This part closes the bore in which a grinding fixture's index plunger slides. Datum: the spindle's axis; all distances are radial.

- Housing: 13 mm bore, ending at a flat face at 66.8 mm. A guide bush for the plunger, 10 mm inside, is bonded into it from 41 to 53 mm. An M5 cone-point screw comes in from the front at 59 mm.
- Plunger: 10 mm body whose back is at 50 mm and must stop after 4 mm of pull; its 6 mm stem runs on outwards.
- Spring round the stem: 8.4 mm outside, 10 mm long at rest, 6 mm when pulled; it needs a seat.
- Seal on the stem: O-ring, 6 mm inside, 1 mm cord.
- Cross pin: 3 mm, through the stem at 65.1 mm, pointing forwards. It moves out with the stem and must not turn at rest. The housing has a slot for it, 3.2 mm wide and 3.7 mm deep.
- Spring force up to 15 N; coolant and grit outside.
- 1,000 a year.

Four jobs fall on one small turned part: stop, spring seat, seal housing and pin guide. C45 bar is enough for 15 N, and one chucking does the bores and the groove, so they share an axis.

The sleeve is 12.96 mm across and runs from 54 mm, where the plunger's body meets it after 4 mm, to the housing's face, 12.8 mm further out. An 8.8 mm bore, 6 mm deep, takes the spring and seats it at 60 mm. Drawn out, the spring just fills that bore.

Beyond it a 6.2 mm hole clears the stem. Its 7.7 mm groove leaves 0.85 mm for the 1 mm cord, a squeeze of 15%, which wipes grit off the stem.

The outer end has a slot 3.2 mm wide and 3.7 mm deep, in line with the housing's. A dimple 5 mm from the inner end takes the screw's cone, which sets both the depth and the slot's direction.

The part in OpenSCAD (millimetres):

```openscad
// Sleeve. Its inner end is at z = 0, 54 mm from the spindle's axis; z runs outwards and -x points forwards.

$fn = 96;

EDGE = 0.5;  // usual chamfer
SLIDE_PLAY = 0.04;
UPRIGHT_W = 104;
UPRIGHT_TOP = 53;
BEVEL = 10.5;
BEVEL_R = (UPRIGHT_W / 2 + UPRIGHT_TOP - BEVEL) / sqrt(2);
WEDGE_R = 37.5;
STROKE = 4;
PLUNGER_L = 12.5;
// the next three are bores: the housing's, the spring's and the stem's
SLEEVE_D = 13;
SPRING_BORE = 8.8;
STEM_BORE = 6.2;
SLEEVE_R = WEDGE_R + PLUNGER_L + STROKE;
SLEEVE_L = BEVEL_R - SLEEVE_R;
SPRING_L = 10;
SEAT_L = SPRING_L - STROKE;
SEAL_GROOVE = 7.7;
SEAL_W = 1.5;
SEAL_Z = 7.5;
SLOT_W = 3.2;
SLOT_DEPTH = 3.7;
SLEEVE_SCREW_R = 59;
SLEEVE_DIMPLE = 2.8;
SLEEVE_DIMPLE_DEPTH = 1;
DIMPLE_HOLE = 1.5;

eps = 0.01;
d = SLEEVE_D - SLIDE_PLAY;

// A blind hole down -z with the drill's point and a chamfered mouth.
module drilled(d, depth, mouth) {
    rotate_extrude()
        polygon([
            [0, eps],
            [d / 2 + mouth, eps],
            [d / 2 + mouth, 0],
            [d / 2, -mouth],
            [d / 2, -depth],
            [0, -depth - 0.18 * d]
        ]);
}

// Seat of a cone point, down -z.
module dimple(d, depth) {
    drilled(DIMPLE_HOLE, depth, (d - DIMPLE_HOLE) / 2);
}

module sleeve() {
    difference() {
        rotate_extrude()
            polygon([
                [SPRING_BORE / 2, 0],
                [d / 2 - EDGE, 0],
                [d / 2, EDGE],
                [d / 2, SLEEVE_L],
                [STEM_BORE / 2, SLEEVE_L],
                [STEM_BORE / 2, SEAT_L],
                [SPRING_BORE / 2, SEAT_L]
            ]);
        translate([0, 0, SEAL_Z])
            cylinder(d = SEAL_GROOVE, h = SEAL_W, center = true);
        translate([0, 0, SLEEVE_L])
            cube([SLEEVE_D, SLOT_W, 2 * SLOT_DEPTH], center = true);
        translate([-d / 2, 0, SLEEVE_SCREW_R - SLEEVE_R])
            rotate([0, -90, 0])
                dimple(SLEEVE_DIMPLE, SLEEVE_DIMPLE_DEPTH);
    }
}

sleeve();
```
